A carrier's parking brake is set by a hand-turned M12 screw that draws two lever tails together. One tail needs a nut that can swivel, so that the screw stays straight while the levers swing.

Take the rear face of the tail as datum. The tail is 10 mm thick and has a 15.3 mm hole. The screw passes behind it, square to the hole, with its centre 11 mm from that face. It pulls with up to 3.4 kN, and the tail swings about 9° as the brake goes on.

Nothing may fall out when the screw is slack, and the nut must come off without cutting or grinding. The place is open to mud and water, and the screw may stand unused for months. 300 a year.

A trunnion does this in one piece: a pin that turns in the lever, with a threaded head behind it.

The pin is 15 mm, with 0.3 mm of play in its hole so that some dirt does not lock it. At the lever's face it bends under 3,400 × 11 = 37 N m, which gives 113 MPa. C45 carries that easily. A circlip groove starts 10.3 mm below the head, just past the 10 mm tail, so the nut is held but still free to turn.

The head is 25 mm in diameter and 22 mm long, which puts the screw's centre at its middle. Two flats 18 mm apart give the drill and the screw square faces. They also leave 18 mm of M12 thread, one and a half diameters, so the thread won't strip before the screw breaks.

It is turned from bar, then milled, drilled and tapped. Zinc plating keeps the thread usable after a wet winter.

The part in CadQuery (millimetres):

```python
"""Parking nut."""

import cadquery as cq

SIDES = (-1, 1)
FROM_BASE = (True, True, False)
CIRCLIPS = {15: (1, 14.3, 1.1), 24: (1.2, 22.9, 1.3), 25: (1.2, 23.9, 1.3), 32: (1.5, 30.3, 1.6), 60: (2, 57, 2.15), 68: (2.5, 65, 2.65)}  # DIN 471: thickness, groove diameter, groove width
LEAD = 0.5
LEVER_T = 10
TRUNNION_PIN_D = 15
TRUNNION_HEAD = (25, 22)
TRUNNION_FLATS = 18
PARKING_THREAD = 12
TRUNNION_CLIP_AT = -LEVER_T - 0.3

pin_r = TRUNNION_PIN_D / 2
groove_r = CIRCLIPS[TRUNNION_PIN_D][1] / 2
groove_end = TRUNNION_CLIP_AT - CIRCLIPS[TRUNNION_PIN_D][2]
pin_end = TRUNNION_CLIP_AT - 4
head_r, head_h = TRUNNION_HEAD[0] / 2, TRUNNION_HEAD[1]

# Half section (radius, z); ends and steps that lead in are chamfered, grooves stay sharp
TRUNNION = [
    (0, pin_end),
    (pin_r - LEAD, pin_end),
    (pin_r, pin_end + LEAD),
    (pin_r, groove_end),
    (groove_r, groove_end),
    (groove_r, TRUNNION_CLIP_AT),
    (pin_r, TRUNNION_CLIP_AT),
    (pin_r, 0),
    (head_r - LEAD, 0),
    (head_r, LEAD),
    (head_r, head_h - LEAD),
    (head_r - LEAD, head_h),
    (0, head_h),
]

pin = cq.Workplane("XZ").polyline(TRUNNION).close().revolve(360, (0, 0), (0, 1))

flats = (
    cq.Workplane("XY")
    .pushPoints([(s * TRUNNION_FLATS, 0) for s in SIDES])
    .box(TRUNNION_FLATS, *TRUNNION_HEAD, centered=FROM_BASE)
)
pin = pin.cut(flats)

hole = (
    cq.Workplane("YZ", origin=(0, 0, head_h / 2))
    .circle(PARKING_THREAD / 2)
    .extrude(TRUNNION_FLATS, both=True)
)
result = pin.cut(hole)
```
